A sheet-steel cabinet has one open corner, where a battery tray draws out to the near side and electrics are reached from the front. We need the post that carries the roof there and gives the covers something to screw to.

Coordinates: x rearward, y to the far side, z up from the base.
- The post stands between the floor's top at z = 6 and the roof's underside at 1097.
- The covers lie on the planes x = 42 and y = -393.
- Front cover: M6 screws at y = -370, z = 95, 542 and 993.
- Side cover: M6 screws at x = 60, z = 560 and 936.
- Battery door: M6 screws at x = 92, z = 105 and 458.
- The tray fills everything from x = 102 rearward as it slides out.

Covers come off at each service. The roof bears about 5 kg of instruments. Yearly need: 25.

The post has to be stiff over 1091 mm yet leave both openings free, so it is a plain angle folded from 2 mm DC01, welded to floor and roof. The roof's load is trifling; the angle's job is to keep the covers flat and the corner straight.

The side leg is 59 mm wide and ends at x = 101, one millimetre short of the tray. It cannot be much narrower, since the door's nuts at x = 92 need about 8.6 mm of sheet from their centre to the edge. The front leg is 43 mm wide, which backs its screws at y = -370 and leaves the front open.

Threads cut in 2 mm sheet would strip with repeated service. Seven Ø8.7 holes take pressed-in M6 nuts instead. Their heads lie inside, so the covers sit flat on the post.

The blank is cut by laser with all its holes, then folded once, with an inside radius of one sheet thickness.

CAD program (OpenSCAD, mm):

```openscad
// Corner post.

$fn = 96;
eps = 0.01;

CLINCH_HOLE = 8.7;
CABINET_X = [40, 325];
CABINET_Y = [-395, 145];
CABINET_H = 1100;
SHEET_T = 2;
FLOOR_T = 6;
ROOF_T = 3;
// the faces under the cover
CARCASS_X = CABINET_X[0] + SHEET_T;
CARCASS_Y = CABINET_Y[0] + SHEET_T;
POST_LEGS = [59, 43];
FRONT_SCREWS = [for (y = [-370, 120], z = [95, 542, 993]) [y, z]];
POST_SCREWS = [[60, 560], [60, 936]];
DOOR_SCREWS = [for (x = [92, 298], z = [105, 458]) [x, z]];

WALL_Z = [FLOOR_T, CABINET_H - ROOF_T];

// Holes into a face, drilled along +z turned by way.
module holes(points, way, d, depth) {
    for (p = points)
        translate(p)
            rotate(way)
                translate([0, 0, -eps])
                    cylinder(d = d, h = depth + 2 * eps);
}

// The section of a folded angle, its outer corner at the origin; the inside radius is one thickness.
module folded(t, legs) {
    difference() {
        intersection() {
            square(legs);
            translate([2 * t, 2 * t]) offset(r = 2 * t) square(legs);
        }
        translate([2 * t, 2 * t]) offset(r = t) square(legs);
    }
}

module post() {
    t = SHEET_T;
    difference() {
        translate([CARCASS_X, CARCASS_Y, WALL_Z[0]])
            linear_extrude(height = WALL_Z[1] - WALL_Z[0])
                folded(t, POST_LEGS);

        // front leg
        holes([for (s = FRONT_SCREWS) if (s[0] < 0) [CARCASS_X, s[0], s[1]]],
              [0, 90, 0], CLINCH_HOLE, t);

        // side leg
        holes([for (s = concat(POST_SCREWS, [DOOR_SCREWS[0], DOOR_SCREWS[1]])) [s[0], CARCASS_Y, s[1]]],
              [-90, 0, 0], CLINCH_HOLE, t);
    }
}

post();
```
